Design the plate that joins a suction gripper to a robot's tool flange.

Use the flange's centre as datum. The flange is 160 mm across, with six M10 threads on a 125 mm circle, the first at 30°, and a 10 mm diamond pin at 0° on the same circle that stands out 10 mm and allows for small errors in its distance from the centre. A steel ring centres the joint: its lower part is 76 mm across, reaches 10 mm into your plate and must sit tight there. The gripper hangs from four posts on a 144 mm square, 22 mm across flats, each with an M10 thread in its end. Their screws go in from above, beside the flange.

Gripper and sack weigh 40 kg and see up to 1.8 g sideways besides their weight, with their centre about 250 mm below the plate. Keep it light, since it counts against payload. We need 200 a year, used near food.

The outline and holes lie in one plane, so this is a flat plate, laser-cut from 6061-T6. Only the fits are machined afterwards: the 76 mm bore for the ring and the 10 mm reamed hole for the pin.

It measures 200 x 190 mm, which leaves 17 mm or more of metal outside the post holes. These lie 102 mm from the centre, so a 16 mm screw head clears the flange's edge by 14 mm and can be reached from above. All ten screw holes are 11 mm for M10.

The thickness is 15 mm, which gives the ring its full 10 mm of seat and the pin its full length. A post pulls with about 970 N at most. This draws the plate away from the flange, so it bends from the nearest flange screw, 44 mm from the post. Even over a strip only 50 mm wide that is 23 MPa, so stress is no issue.

Corners have a 15 mm radius. Tumbling takes off the burrs, and the aluminium stays bare.

The model, in CadQuery:

```python
"""Top plate. z = 0 on its underside, below the flange's centre; the flange bears on its top, at z = 15."""

import cadquery as cq

LEAD_IN = 1
CLOCKING = 10
FLANGE_CIRCLE = 125
TOP_PLATE = (200, 190, 15)
CENTRING = (76, 66, 5, 10)                 # ring: seat in the top plate, bore, length in the flange and in the plate
POST_PITCH = 144
CLEAR = {3: 3.4, 4: 4.5, 5: 5.5, 6: 6.6, 8: 9, 10: 11, 12: 13.5, 16: 17.5, 20: 22}

result = (
    cq.Workplane("XY")
    .rect(*TOP_PLATE[:2])
    .extrude(TOP_PLATE[2])
    .edges("|Z")
    .fillet(15)
    .faces(">Z")
    .workplane(origin=(0, 0, TOP_PLATE[2]))
    .cskHole(CENTRING[0], CENTRING[0] + 2 * LEAD_IN, 90)
    .faces(">Z")
    .workplane(origin=(0, 0, TOP_PLATE[2]))
    .polarArray(FLANGE_CIRCLE / 2, 30, 360, 6)
    .hole(CLEAR[10])
    .faces(">Z")
    .workplane(origin=(0, 0, TOP_PLATE[2]))
    .rarray(POST_PITCH, POST_PITCH, 2, 2)
    .hole(CLEAR[10])
    .faces(">Z")
    .workplane(origin=(0, 0, TOP_PLATE[2]))
    .pushPoints([(FLANGE_CIRCLE / 2, 0)])
    .hole(CLOCKING)
)
```
